A robot's rear castors hang on a steel beam that rocks 3 degrees each way, and this block joins the beam to its pivot. The pivot's axis is the datum and runs fore and aft. Two flanged bushes, 12 × 14 × 12 with 1 mm flanges, run on a 12 mm pin; the fork that holds the pin is 52.4 mm wide inside, and its screws end 22 mm above the axis. The beam's top lies 18 mm below the axis. It is 12 mm thick, and four M6 × 25 screws come up through it, 17 mm to either side of the axis and 16 mm fore and aft of the middle. A slab edge taken at speed is estimated to load the block with 2.3 kN upward and a pitching moment of 255 N m. It is exposed to road spray; 150 a year.

The moment decides the length. I make the block 50 mm long, so with both bush flanges it fills 52 of the fork's 52.4 mm and the bushes stand as far apart as they can.

It is milled from 6061, 50 mm wide and 34 high. Its top is 16 mm above the axis, which leaves 6 mm under the fork's screws; rocking by 3 degrees lifts an edge by only 1.3. The 14 mm bore is reamed through in one go, so both bushes line up on the pin.

The screws enter from below. The moment pulls each of the two at one end with 255 / (2 × 0.032) = 4 kN. They engage 13 mm of thread, over twice their diameter, which suits aluminium. Between these holes and the bore stay 7 mm of metal.

The model, in OpenSCAD:

```openscad
// Pivot block.

$fn = 96;
eps = 0.5;

SIDES = [-1, 1];
CASTOR_H = 155;
BEAM = [364, 90, 12];
PIVOT_Z = 185;
PIVOT_D = 12;
PIVOT_BLOCK = [50, 50, 34];
BEAM_TOP = CASTOR_H + BEAM[2] - PIVOT_Z;
PITCH = 1;  // M6

BEAM_SCREW_D = 6;
BEAM_SCREW_X = 17;
BEAM_SCREW_Y = 16;
TAP_DEPTH = 15;

PIVOT_BUSH = [PIVOT_D, 14, 12, 20];  // flanged composite bush

width = PIVOT_BLOCK[0];
length = PIVOT_BLOCK[1];
height = PIVOT_BLOCK[2];
corner_r = 2;

// Extrudes a section drawn in (x, z) along y, centred on the origin.
module along_y(l) {
    rotate([90, 0, 0])
        linear_extrude(height = l, center = true)
            children();
}

module rounded_rectangle(size, r) {
    offset(r = r)
        offset(delta = -r)
            square(size);
}

// A blind tapped hole going up from z = 0, drilled three pitches deeper.
module tapped_hole(d, pitch, depth) {
    translate([0, 0, -eps])
        cylinder(d = d, h = depth + eps);
    translate([0, 0, -eps])
        cylinder(d = d - pitch, h = depth + 3 * pitch + eps);
}

difference() {
    along_y(length)
        translate([-width / 2, BEAM_TOP])
            rounded_rectangle([width, height], corner_r);

    along_y(length + 2 * eps)
        circle(d = PIVOT_BUSH[1]);

    for (sx = SIDES, sy = SIDES)
        translate([sx * BEAM_SCREW_X, sy * BEAM_SCREW_Y, BEAM_TOP])
            tapped_hole(BEAM_SCREW_D, PITCH, TAP_DEPTH);
}
```
